- The hinge pin on which a drone's rotor arm folds by hand. In flight it alone holds the arm against the rotor's thrust.
- Datum: mid-height of the hinge, along its axis.
- Fork on the frame: bushes of 12 mm bore and 14 mm outside, at 33 to 47 mm above and below. The eyes round them are 29 mm across, and their outer faces stand 94 mm apart.
- Arm: bushes of the same bore at 18.6 to 32.6 mm above and below.
- It goes in from above. An M6 x 12 screw with a washer 1.6 mm thick closes it from below, without pinching the fork.
- Moment: 460 N m at full thrust, thousands of times over.
- Spray liquid and washing; greased at service.
- 8,000 a year.

The moment reaches the pin as a couple: 460 / 0.080 = 5.75 kN at each fork bush. The arm's bushes are centred 14.4 mm further in, so the pin is bent by 83 N m. At 11.96 mm it has 168 mm³ and sees 493 MPa. That calls for 420 stainless, turned, hardened and then ground to its fit of 0.04 mm. I take its yield as 1,000 MPa.

The thread weakens the lower end, so it is kept short: 12 mm of M6, which ends inside the fork's bush and clear of the plane where arm and fork shear the pin. Round the thread the bending is at most 5.75 x 7 = 40 N m, or 256 MPa.

The shank is 94.2 mm long, 0.2 mm longer than the fork. At the fork's own 94 mm it would be left to chance whether the screw tightens against the pin or pinches the fork. With pin and fork each held to 0.05 mm, the shank stands out by at least 0.1 mm, and the arm stays free to fold. The hexagon head, 16 mm across flats, reaches over the bush onto the eye. No grinding wheel can cut a sharp corner under it, and the metal left there would hold the head off the bush. So the shank has a relief groove under the head, 2 mm wide and 0.2 mm deep; the pin is hardly bent at that end.

The model, in build123d:

```python
"""Sleeve nut. Z = 0 is the underside of its head, 47 mm above the middle of the hinge; the shank points down."""

import math
from build123d import *

Z = Vector(0, 0, 1)
PITCH = {3: 0.5, 4: 0.7, 5: 0.8, 6: 1.0, 8: 1.25, 10: 1.5, 12: 1.0}  # ISO metric coarse, and M12 x 1 for hose fittings
PIN_D, PIN_L, PIN_PLAY = 12, 94.2, 0.04  # the sleeve nut carries the arm's whole thrust moment, and its thread ends inside the fork's lower eye; it stands 0.2 out of the fork, so that the screw tightens on it
PIN_HEAD = 16
PIN_HEAD_H = 4
RELIEF_W, RELIEF_DEPTH = 2, 0.2  # the grinding wheel runs out into this groove under the head


def anticlockwise(points):
    return points[::1 if sum(a[0] * b[1] - a[1] * b[0] for a, b in zip(points, points[1:] + points[:1])) > 0 else -1]


def outline(points, r=0, plane=Plane.XY):
    """A face through (u, v) or (u, v, corner radius); r rounds the other corners."""
    face = Face(Wire.make_polygon([p[:2] for p in anticlockwise(points)]))
    for p in points:
        if radius := p[2] if len(p) > 2 else r:
            face = face.fillet_2d(radius, [face.vertices().sort_by_distance(p[:2])[0]])
    return plane * face


def turned(profile):
    """A body of revolution about Z through (radius, height)."""
    return Solid.revolve(outline(profile, plane=Plane.XZ), 360, Axis.Z)


def hexagon(flats):
    return [(flats / math.sqrt(3) * math.cos(k * math.pi / 3), flats / math.sqrt(3) * math.sin(k * math.pi / 3)) for k in range(6)]


def hole(at, along, d, depth, **more):
    """A drilled hole. tap: the length of its thread; ream: it is reamed; blind: it ends in the drill's point."""
    return dict(at=Vector(at), along=Vector(along), d=d, depth=depth, **more)


def drilled(holes):
    """What drills, taps and reamers take away."""
    cuts = []
    for h in holes:
        r = (h["d"] - PITCH[h["d"]] if "tap" in h else h["d"]) / 2
        thread = [(h["d"] / 2, h["tap"]), (r, h["tap"]), (r, h["depth"])] if h.get("tap", h["depth"]) < h["depth"] else [(h["d"] / 2, h["depth"])]
        cuts.append(Plane(h["at"], z_dir=h["along"]) * turned([(0, -1), (h["d"] / 2, -1), *thread, (0, h["depth"] + 0.6 * r * h.get("blind", 0))]))
    return cuts


def cut(*shapes):
    add(list(shapes), mode=Mode.SUBTRACT)


SLEEVE_HOLE = hole((0, 0, -PIN_L), Z, 6, 13.5, tap=12, blind=True)

r = (PIN_D - PIN_PLAY) / 2
with BuildPart() as p:
    extrude(outline(hexagon(PIN_HEAD)), PIN_HEAD_H)
    add(turned([(0, -PIN_L), (r - 0.4, -PIN_L), (r, 0.4 - PIN_L), (r, -RELIEF_W), (r - RELIEF_DEPTH, -RELIEF_W), (r - RELIEF_DEPTH, 0), (0, 0)]))
    cut(*drilled([SLEEVE_HOLE]))

result = p.part
```
